- Needed: 800 a year, one for each end of a driverless vehicle.
- Job: carry a self-adhesive rubber safety edge round the vehicle's end and both corners.
- Datum: the middle of the base plate's end edge, at mid-thickness.
- The base plate is steel, 10 mm thick and 640 mm wide, with 75 mm corner radii. Its edge has M3 threads 9 mm deep: five across the end at 0, ±110 and ±220 mm, and one in each side, 130 mm behind the end.
- The rubber edge has a groove 2 mm deep and 10 mm high in its back. That back must stay 1 mm clear of the shell, which stands above the plate, flush with its edge. The rubber ends 170 mm behind the vehicle's end and must cover the rail's tips.
- Load: a squeeze of about 150 N inward, anywhere along the rubber.
- The rubber must be able to close fully without meeting a screw head.

The squeeze presses the rail against the base plate's edge, so the rail needs little strength of its own. It has to follow the edge and give the adhesive a clean face. Flat aluminium bar, 10 × 3 mm, does both. It fills the rubber's 2 mm groove and holds the rubber's back 1 mm clear of the shell.

The bar is bent round two corners at an inside radius of 75 mm, the plate's own radius, so it lies against the edge all the way. 5052-H32 bends easily to 25 times its thickness. The developed length is about 910 mm.

Seven holes match the plate's threads. They are countersunk for M3 heads, because a raised head would stop the rubber from closing. They are made in a jig after bending, so spring-back doesn't move them.

The legs end 165 mm behind the vehicle's end, 5 mm inside the rubber's tips.

CAD program (CadQuery, mm):

```python
"""Bumper rail of the front end: x forward, y left, z up, origin on the floor under the vehicle's centre. The brief's datum lies at (450, 0, 27)."""

import cadquery as cq

BODY_L, BODY_W, CORNER_R = 900, 640, 75
END, SIDE = BODY_L / 2, BODY_W / 2
BASE_Z, FRAME_T = 22, 10
BUMPER_X = 280
RAIL_Z, RAIL_H, RAIL_T = BASE_Z + FRAME_T / 2, 10, 3
RAIL_SCREWS_X, RAIL_SCREWS_Y = 320, (-220, -110, 0, 110, 220)
CLEAR = {3: 3.4, 4: 4.5, 5: 5.5, 6: 6.6, 8: 9}
SINK = 2.24  # a countersunk head's diameter over its thread's, ISO 10642


def countersunk(body, plane, origin, points, size):
    """Countersunk screw holes through the rail, sunk from the given plane."""
    return (
        body.copyWorkplane(cq.Workplane(plane, origin=origin))
        .pushPoints(points)
        .cskHole(CLEAR[size], SINK * size, 90, depth=2 * RAIL_T)
    )


def make_bumper_rail():
    start = BUMPER_X + 5
    out_x, out_y = END + RAIL_T, SIDE + RAIL_T
    bend_x, bend_y = END - CORNER_R, SIDE - CORNER_R

    # the way round one end of the body, from the right side to the left, and back inside
    rail = (
        cq.Workplane("XY", origin=(0, 0, RAIL_Z))
        .moveTo(start, -out_y)
        .lineTo(bend_x, -out_y)
        .tangentArcPoint((out_x, -bend_y), relative=False)
        .lineTo(out_x, bend_y)
        .tangentArcPoint((bend_x, out_y), relative=False)
        .lineTo(start, out_y)
        .lineTo(start, SIDE)
        .lineTo(bend_x, SIDE)
        .tangentArcPoint((END, bend_y), relative=False)
        .lineTo(END, -bend_y)
        .tangentArcPoint((bend_x, -SIDE), relative=False)
        .lineTo(start, -SIDE)
        .close()
        .extrude(RAIL_H / 2, both=True)
    )

    rail = countersunk(rail, "YZ", (out_x, 0, RAIL_Z), [(y, 0) for y in RAIL_SCREWS_Y], 3)
    rail = countersunk(rail, "XZ", (RAIL_SCREWS_X, -out_y, RAIL_Z), [(0, 0)], 3)
    rail = countersunk(rail, "ZX", (RAIL_SCREWS_X, out_y, RAIL_Z), [(0, 0)], 3)
    return rail


result = make_bumper_rail()
```
